A fibre ferrule sits dry on the pegs of a lens block and must stay pressed against it for the life of the cable. Origin: board's top face, under the lens block's mirror; x toward the cable. Sizes in mm.

- Lens block: back face at x −4.0, 7.4 wide and 1.95 high; the block's top is at z 3.4. The top of its mirror is open and must be kept from dust.
- Ferrule: rear face at x 6.4; collar 7.0 wide, from z 0.8 to 3.8.
- Fibres leave the rear face at y ±0.875, z 2.3, and must not be touched.
- Press the two together with about 4 N, in line with the fibres.
- Lid above at z 4.2; side room 9.0 wide.
- Fitted from above, after the ferrule; no glue.
- 0 to 70 °C; 200,000 a year.

A steady push with almost no height to spare calls for a flat spring. I form it from stainless spring strip, 0.15 mm thick, on a multi-slide.

It is a bridge with two legs. The roof spans lens block and ferrule and is 8.4 mm wide, so it also covers the mirror. It lies 0.125 mm over the ferrule's collar and 0.125 mm under the lid, which leaves little for tolerances but shuts the clip in.

The back leg bears on the lens block at about z 1.7. The front leg loops out about 0.5 mm to pass the collar's corner, then returns to press at z 2.3, level with the fibres, so it doesn't tilt the ferrule. It is forked, with a gap of 3.2 mm for the fibres.

The collar's corner sets the roof's height. With the roof's middle line at z 3.95, the front leg's top bend would clear that corner by only 0.01 mm, and a touch there could tilt the ferrule. I put the line at z 4.0, which gives 0.07 mm at the corner.

All bends have a 0.6 mm inside radius, four thicknesses. Both tips flare outward so the clip can be pushed on from above. The legs are formed closed beyond their fitted place, which is what the model shows; a clip made to the model's shape would press with only about 0.6 N. By bending theory the clip opens about 0.1 mm per newton, so 4 N takes 0.4 mm: free, the legs' crests stand 10.0 mm apart, against the 10.4 mm they span when fitted. The 4 N is to be tested.

The model, in CadQuery:

```python
"""Ferrule clip, in its fitted shape; free, its legs' crests stand 10.0 apart."""

import cadquery as cq

BEAM_Z = 2.3
LENS_BACK = -4.0
LENS_FACE = 2.4
MT_L = 4.0
MT_COLLAR_L = 0.8
MT_TAIL = LENS_FACE + MT_L
GRIP_T, GRIP_R, GRIP_HALF, GRIP_FORK, GRIP_Z = 0.15, 0.6, 4.2, 1.6, 4.0
GRIP_HOOK, GRIP_FINGER = [(0.6, 0.7), (0, 1.5), (0.45, GRIP_Z)], [(0.5, 1.5), (-0.1, BEAM_Z), (1.0, GRIP_Z)]
GRIP_LINE = [(LENS_BACK - u, z) for u, z in GRIP_HOOK] + [(MT_TAIL + u, z) for u, z in reversed(GRIP_FINGER)]


def plan(x0, x1, half, z, y=0):
    """A level rectangle at height z."""
    return cq.Workplane("XY", origin=((x0 + x1) / 2, y, z)).rect(x1 - x0, 2 * half)


def strip(points, thickness, radius, width):
    """A bent strip along a middle line of (x, z) points."""
    line = [cq.Vector(x, z) for x, z in points]
    normals = [cq.Vector(a.y - b.y, b.x - a.x).normalized() for a, b in zip(line, line[1:])]

    # each bend: its centre, its radius (positive for a left turn) and the normals along its arc
    bends = []
    for corner, n0, n1 in zip(line[1:], normals, normals[1:]):
        r = radius + thickness / 2
        if n0.cross(n1).z < 0:
            r = -r
        centre = corner + (n0 + n1) * (r / (1 + n0.dot(n1)))
        bends.append((centre, r, (n0, (n0 + n1).normalized(), n1)))

    def arcs(offset):
        """Start, middle and end of each bend's arc, on a line beside the middle line."""
        return [[centre - n * (r - offset) for n in along] for centre, r, along in bends]

    half = thickness / 2
    first, last = normals[0] * half, normals[-1] * half
    start, end = line[0] + first, line[-1] + last
    outline = cq.Workplane("XZ").moveTo(start.x, start.y)
    for a, b, c in arcs(half):
        outline = outline.lineTo(a.x, a.y).threePointArc((b.x, b.y), (c.x, c.y))
    outline = outline.lineTo(end.x, end.y)
    end = line[-1] - last
    outline = outline.lineTo(end.x, end.y)
    for c, b, a in reversed(arcs(-half)):
        outline = outline.lineTo(a.x, a.y).threePointArc((b.x, b.y), (c.x, c.y))
    start = line[0] - first
    return outline.lineTo(start.x, start.y).close().extrude(width / 2, both=True)


clip = strip(GRIP_LINE, GRIP_T, GRIP_R, 2 * GRIP_HALF)
clip = clip.cut(plan(MT_TAIL - MT_COLLAR_L, MT_TAIL + 1, GRIP_FORK, 0).extrude(GRIP_Z + 1))  # for the fibres

result = clip
```
